Under a circuit board that switches 120 V, solder tails point down at an earthed steel floor 6.8 mm below. Something must keep a bent tail or a loose strand from reaching that floor, and it must withstand a 1,500 V test. The board is 252 mm long and stands on six posts 4.2 mm thick. Measured from the middle of the area to be covered, they are at x = −119, 0 and 119 mm and y = ±27 mm; the mains copper lies between the two rows. The case is closed and indoors, nothing moves, and 4,000 units are made a year.

A flat film is enough, since it only has to stop contact. Flame-retardant polycarbonate, 0.5 mm thick, withstands 7.5 kV even at 15 kV/mm, far above the 1,500 V test. It leaves 6.3 mm of air below the board for the solder tails.

The posts leave 49.8 mm free between their rows. The film is 46 mm wide, so it clears them by 1.9 mm on each side and needs no holes. A worker can lay it by eye without an edge riding up on a post. Its length of 252 mm matches the board, so the mains copper is covered to both ends.

It is a plain rectangle, cut with a steel-rule die and held by its own adhesive. The corners have a 1.5 mm radius, so they are less likely to lift.

The model, in OpenSCAD:

```openscad
// Relay insulator.

$fn = 96;

sticker_r = 1.5;
relay_board = [252, 100];
film_t = 0.5;
relay_film = [relay_board[0], 46];

linear_extrude(film_t)
    offset(r = sticker_r)
        square([relay_film[0] - 2 * sticker_r, relay_film[1] - 2 * sticker_r], center = true);
```
